- Holds a ball screw's thrust bearings at the end of a slide; 500 a year.
- Datum: underside, centreline, outer face (x = 0, inward positive); mm.
- Screw axis at height 40. Bearing pair 28 diameter, x = −1 to 15; inboard of it a 15 × 24 × 5 seal.
- Bearing retainer: four M4 on a 37 circle, outside.
- Base end at x = 10: M6 threads at ±27, height 6.5 and ±28, height 21.5; 4 mm dowels at ±55, height 24. Behind it, rail seats at height 27 from ±23 outward.
- Coupling housing on the outer face, 72 square: 48 bore, M5 at ±15, heights 12 and 68.
- Buffers: M4 studs 8 long at ±24, height 63, x = 24.
- Cover: underside at 77, M4 at x = 17, ±24.
- Three 2.5 mm sensor leads, with plugs on, pass at −55, height 36.
- Thrust 1,900 N either way; a crash puts about 5 kN on the buffers.

Everything at this end must line up with the screw, so one piece carries it all. It is milled from 6061-T6 plate: a 10 mm flange, a boss reaching x = 24, and a 48 mm spigot 4 mm long. Spigot, bearing seat, seal seat and dowel holes are cut in one holding.

The 28 mm bore ends at x = 15 on a shoulder around the 24 mm seal bore. One dowel hole is round and the other a cross slot, so an error in their spacing can't bind.

The base screws are sunk 6.3 mm so that the housing lies flat over them. They sit low, which makes the crash their worst case. About the lower edge, 5 kN × 63 mm puts 6.7 kN in each upper M6. Tightening to 8 kN covers this, at 180 MPa under the head.

The leads drop in sideways through a 4 mm notch into a 9 mm hole, so their plugs can stay on.

The model, in CadQuery:

```python
"""Drive block."""

import math
import cadquery as cq

SIDES = (-1, 1)
PITCH = {4: 0.7, 5: 0.8}
CLEAR = {6: 6.6}
COUNTERBORE = {6: 11}
DRILL_POINT, CORE_RUN_OUT = 140, 2.5  # degrees; pitches drilled beyond a blind thread
LEAD_IN = 0.5
PILOT_PLAY = 0.04
DOWEL_D, DOWEL_PRESS, DOWEL_SLOT_L = 4, 0.02, 5
AXIS_Z = 40  # screw and motor axes above the underside
BODY_W = 120
BODY_H = 80
PLATE_T = 10
HALF_W = BODY_W / 2
SLOT_Z = 36
SLOT_DEPTH = 5
COVER_R = 4
COVER_T = 3
COVER_SCREW_X, COVER_SCREW_Y = 17, 24
SADDLE_Z, SADDLE_FLAT_Y, SADDLE_Y, SADDLE_KNEE_Z = BODY_H - COVER_T, 29, 40, 72.5  # what the cover lies on
NOTCH_W = 4
NOTCH_DEPTH = 4
END_LOW = (55, 24)
DRIVE_CORNER = 6
BOSS_X, BOSS_FOOT, BOSS_KNEE_Z = 24, (14, 23), 46  # bearing boss under the cover
SPIGOT_D, SPIGOT_L = 48, 4
DRIVE_SCREWS = [(27, 6.5), (28, 21.5)]  # y, z of the M6 screws into the base
BUMPER_STUD = 8
BUMPER_AT = (24, 63)
BEARING_OUTER, BEARING_WIDTH = 28, 8
SEAL_D = 24
PAIR_X = -1  # outer face of the angular contact pair
PAIR_END_X = PAIR_X + 2 * BEARING_WIDTH
RETAINER_CIRCLE = 37
HOUSING_PITCH = (30, 56)
LEAD_WAY_D = 9  # hole that the sensor leads pass through


def pair(u, v):
    return [(u, side * v) for side in SIDES]


def whole(half):
    """Both halves of an outline."""
    return half + [(-y, z) for y, z in reversed(half)]


def point_length(diameter):
    return diameter / 2 / math.tan(math.radians(DRILL_POINT / 2))


def tapped(places, m, depth):
    """Blind threaded holes with their core drill, going down from the places."""
    core = m - PITCH[m]
    core_depth = depth + CORE_RUN_OUT * PITCH[m]
    hole = (
        cq.Workplane("XZ")
        .polyline([
            (0, 0),
            (m / 2, 0),
            (m / 2, -depth),
            (core / 2, -depth),
            (core / 2, -core_depth),
            (0, -core_depth - point_length(core)),
        ])
        .close()
        .revolve(360, (0, 0, 0), (0, 1, 0))
        .val()
    )
    return places.eachpoint(lambda loc: hole.moved(loc), True)


DRIVE_OUTLINE = whole([(HALF_W, 0), (HALF_W, BODY_H - DRIVE_CORNER), (HALF_W - DRIVE_CORNER, BODY_H)])
BOSS_OUTLINE = whole([BOSS_FOOT, (SADDLE_Y, BOSS_KNEE_Z), (SADDLE_Y, SADDLE_KNEE_Z), (SADDLE_FLAT_Y, SADDLE_Z)])

plate = (
    cq.Workplane("YZ")
    .polyline(DRIVE_OUTLINE)
    .close()
    .extrude(PLATE_T)
    .edges("|X")
    .filter(lambda e: e.Center().z > AXIS_Z)
    .fillet(COVER_R)
    .edges("|X")
    .edges("<Z")
    .fillet(1)
)

boss = (
    cq.Workplane("YZ")
    .polyline(BOSS_OUTLINE)
    .close()
    .extrude(BOSS_X)
    .edges("|X")
    .filter(lambda e: e.Center().z < BOSS_KNEE_Z + 1)
    .fillet(4)
    .edges("|X")
    .filter(lambda e: e.Center().z > SADDLE_KNEE_Z - 1)
    .fillet(1)
)

spigot = (
    cq.Workplane("ZY", origin=(0, 0, AXIS_Z))
    .circle((SPIGOT_D - PILOT_PLAY) / 2)
    .extrude(SPIGOT_L)
    .faces("<X")
    .edges()
    .chamfer(LEAD_IN)
)

# bearing seat and seal bore, with a lead-in at each mouth
bore = (
    cq.Workplane("XY", origin=(0, 0, AXIS_Z))
    .polyline([
        (-SPIGOT_L, 0),
        (-SPIGOT_L, BEARING_OUTER / 2 + LEAD_IN),
        (-SPIGOT_L + LEAD_IN, BEARING_OUTER / 2),
        (PAIR_END_X, BEARING_OUTER / 2),
        (PAIR_END_X, SEAL_D / 2),
        (BOSS_X - LEAD_IN, SEAL_D / 2),
        (BOSS_X, SEAL_D / 2 + LEAD_IN),
        (BOSS_X, 0),
    ])
    .close()
    .revolve(360, (0, 0, 0), (1, 0, 0))
)

block = plate.union(boss).union(spigot).cut(bore)

# through holes in the plate, from its outer face; places are z, y
outer_face = cq.Workplane("ZY")
block = (
    block
    # base screws
    .copyWorkplane(outer_face)
    .pushPoints([p for y, z in DRIVE_SCREWS for p in pair(z, y)])
    .cboreHole(CLEAR[6], COUNTERBORE[6], 6.3, PLATE_T)
    # lead way
    .copyWorkplane(outer_face)
    .pushPoints([(SLOT_Z, SLOT_DEPTH - HALF_W)])
    .hole(LEAD_WAY_D, PLATE_T)
    # dowel hole and dowel slot
    .copyWorkplane(outer_face)
    .pushPoints([(END_LOW[1], -END_LOW[0])])
    .hole(DOWEL_D + DOWEL_PRESS, PLATE_T)
    .copyWorkplane(outer_face)
    .pushPoints([(END_LOW[1], END_LOW[0])])
    .slot2D(DOWEL_SLOT_L, DOWEL_D + DOWEL_PRESS, 90)
    .cutBlind(-PLATE_T)
    # lower housing screws
    .copyWorkplane(outer_face)
    .pushPoints(pair(AXIS_Z - HOUSING_PITCH[1] / 2, HOUSING_PITCH[0] / 2))
    .hole(5, PLATE_T)
    # notch through the flange, open at its side, that lets the leads in
    .copyWorkplane(outer_face)
    .pushPoints([(SLOT_Z, -HALF_W)])
    .slot2D(2 * NOTCH_DEPTH, NOTCH_W, 90)
    .cutBlind(-PLATE_T)
)

retainer_screws = cq.Workplane("ZY", origin=(-SPIGOT_L, 0, AXIS_Z)).polarArray(RETAINER_CIRCLE / 2, 45, 360, 4)
upper_housing_screws = cq.Workplane("ZY").pushPoints(pair(AXIS_Z + HOUSING_PITCH[1] / 2, HOUSING_PITCH[0] / 2))
bumper_studs = cq.Workplane("YZ", origin=(BOSS_X, 0, 0)).pushPoints([(side * BUMPER_AT[0], BUMPER_AT[1]) for side in SIDES])
cover_screws = cq.Workplane("XY", origin=(0, 0, SADDLE_Z)).pushPoints(pair(COVER_SCREW_X, COVER_SCREW_Y))

result = (
    block
    .cut(tapped(retainer_screws, 4, 8))
    .cut(tapped(upper_housing_screws, 5, 13.5))
    .cut(tapped(bumper_studs, 4, BUMPER_STUD + 1.5))
    .cut(tapped(cover_screws, 4, 8.5))
)
```
